When crews refuel our drone, petrol spilt at the filler must run overboard and not into the electronics. So must rain. We need a tray for that, 30 a year.

Datum: where the filler neck's axis leaves the tank's flat roof.
- The neck is 60 mm in diameter and leans 25° forward.
- A rubber sleeve, 10 mm long, seals the tray to it, starting 66 mm up the neck. It is made for a 60 mm neck in a 66 mm bore, and measures 59.2 × 66.8 mm before it is squeezed in.
- The cover's opening is 124 mm across, centred 66 mm ahead, well above. Everything falling through it must be caught.
- A 25 mm cross tube lies ahead, its axis 129 mm forward and its top 44.5 mm above the roof. The tray can rest on it.
- A drain hose for an 8 mm stub comes up 105 mm ahead.

The tray goes on over the neck from above.

A flat dish, a leaning collar and a drain stub in one leak-tight piece would need a costly mould or several joints. At 30 a year I print it from PA12 powder, which stands petrol and needs no draft.

The dish is 161 × 136 mm with round ends, 18 mm high, with 2 mm floor and walls. Inside, it reaches at least 4 mm past the 124 mm opening all round. Its floor is level with the top of the cross tube, and the front end rests there.

The collar follows the neck at 25°. Its bore is 62 mm, 1 mm clear all round, so the tray slides on. Near the top it opens to 66 mm, and the step there seats the rubber sleeve.

The drain is a stub of 8 mm outside and 5 mm bore, 12 mm long, near the front end, so the hose drops straight down ahead of the tank.

The part in CadQuery (millimetres):

```python
"""Spill tray. Spilt petrol and rain that come through the filler's opening run out by its drain.
The brief's datum is NECK_FOOT, at (0, -191, 733); forward is -y and up is +z."""

import math
import cadquery as cq


def sin(degrees):
    return math.sin(math.radians(degrees))


def cos(degrees):
    return math.cos(math.radians(degrees))


ARM_Z = 765
RING_D = 25
TANK_TOP_Z = 733
NECK_D = 60
NECK_TILT = 25
NECK_FOOT_Y = -191
NECK_L = 138
SPILL_Y, SPILL_W, SPILL_H, SPILL_WALL, SPILL_Z = (-327, -166), 136, 18, 2, ARM_Z + RING_D / 2  # the tray under the filler's opening
NECK_SEAL_D, NECK_SEAL_L, NECK_SEAL_AT = 66, 10, 66
DRAIN_Y, DRAIN_D, DRAIN_L = -296, 8, 12


def peg(d, start, way, length):
    return cq.Workplane(cq.Plane(start, (1, 0, 0), way)).circle(d / 2).extrude(length)


def slot(inset):
    return (
        cq.Workplane("XY", origin=(0, sum(SPILL_Y) / 2, SPILL_Z + inset))
        .slot2D(length - 2 * inset, SPILL_W - 2 * inset, 90)
        .extrude(SPILL_H)
    )


NECK_WAY = cq.Vector(0, -sin(NECK_TILT), cos(NECK_TILT))
NECK_FOOT = cq.Vector(0, NECK_FOOT_Y, TANK_TOP_Z)

length, seal = SPILL_Y[1] - SPILL_Y[0], NECK_FOOT + NECK_WAY * NECK_SEAL_AT

# the neck's collar, trimmed level with the tray's underside
below = cq.Workplane("XY", origin=(0, NECK_FOOT_Y, SPILL_Z)).rect(200, 200).extrude(-100)
collar = peg(NECK_SEAL_D + 2 * SPILL_WALL, NECK_FOOT, NECK_WAY, NECK_SEAL_AT + NECK_SEAL_L).cut(below)

drain = cq.Workplane("XY", origin=(0, DRAIN_Y, SPILL_Z)).circle(DRAIN_D / 2).extrude(-DRAIN_L)
drain_hole = (
    cq.Workplane("XY", origin=(0, DRAIN_Y, SPILL_Z + SPILL_WALL))
    .circle((DRAIN_D - 3) / 2)
    .extrude(-(DRAIN_L + SPILL_WALL))
)

tray = (
    slot(0)
    .cut(slot(SPILL_WALL))
    .union(collar)
    .cut(peg(NECK_D + 2, NECK_FOOT, NECK_WAY, NECK_L))
    .cut(peg(NECK_SEAL_D, seal, NECK_WAY, NECK_L))
    .union(drain)
    .cut(drain_hole)
)

result = tray
```
